Two marker lights shine through the upper corners of a robot's black front cover. This part is the window over one of them.

- The cover's front is an upright cylinder of 930 mm radius. It meets the flat side, 141 mm from the robot's middle, in a 16 mm corner radius. The wall is 3 mm thick.
- The opening is 39 × 16 mm with round ends, long side level, centred 112 mm from the middle. It runs straight from front to back.
- The outside must be flush with the cover, also where the opening reaches into the corner.
- A lamp board lies about 12 mm behind the outer surface.
- It is fitted from behind, must not push through, and must keep splashes out.
- One part should serve left and right.
- 4,000 a year.

Flush on a curved corner means the lens must take the cover's own shape, so it is moulded in polycarbonate rather than cut from sheet.

The pane fills the 3 mm wall and follows its curve. Its sides taper by 0.6° toward the front, which lets it leave the mould and enter from behind, with roughly 0.05 to 0.15 mm of play a side.

Behind the wall a 1.3 mm flange stops it from pushing through and gives the adhesive a seat. It overlaps the opening by about 1.4 mm above and below and 2.3 mm at the inner end, but only 0.4 mm at the outer end. In all the lens is 4.3 mm thick, which leaves about 8 mm to the lamp board in the middle and 4 mm at the outer end.

Upper and lower halves are alike, so the same lens, turned over, fits the other side.

The part in CadQuery (millimetres):

```python
"""Marker lens."""

import cadquery as cq

DRAFT = 1  # degrees, on moulded walls
FACE_WALL = 3
FACE_HALF = 141
FACE_TOP, FACE_BACK = 466, -177
FACE_BOW = 830
HEADER_Y, HEADER_R = -211, 16
MARKER_AT, MARKER_SIZE = (112, 446), (39, 16)
LENS_FLANGE = 1.3


def front_view(y):
    """Workplane in x and z; extrudes toward the front."""
    return cq.Workplane("XZ", origin=(0, y, 0))


def header_skin(inset=0):
    """All that lies behind the header's front, which is swept round in plan."""
    bow = FACE_BOW + 100
    sides = (
        front_view(FACE_BACK)
        .center(0, 430)
        .rect(2 * (FACE_HALF - inset), 120)
        .extrude(90, taper=DRAFT)
    )
    return (
        cq.Workplane("XY", origin=(0, HEADER_Y + bow, 380))
        .circle(bow - inset)
        .extrude(FACE_TOP + 10 - 380)
        .intersect(sides)
        .edges("|Z")
        .edges("<Y")
        .fillet(HEADER_R - inset)
    )


def inlay(skin, wall, panes, flange):
    """Panes that lie flush in a cover's wall, on a flange behind it; both are cut from prisms."""
    rim = flange.intersect(skin(wall))
    return panes.intersect(skin(0)).union(rim).cut(skin(wall + LENS_FLANGE))


def marker_pane():
    return (
        front_view(HEADER_Y + 18)
        .center(*MARKER_AT)
        .slot2D(*MARKER_SIZE)
        .extrude(30, taper=0.6)
    )


def marker_flange():
    return (
        front_view(HEADER_Y + 18)
        .center(MARKER_AT[0] - 1, MARKER_AT[1])
        .slot2D(MARKER_SIZE[0] + 3, MARKER_SIZE[1] + 3)
        .extrude(30, taper=DRAFT)
    )


result = inlay(header_skin, FACE_WALL, marker_pane(), marker_flange())
```
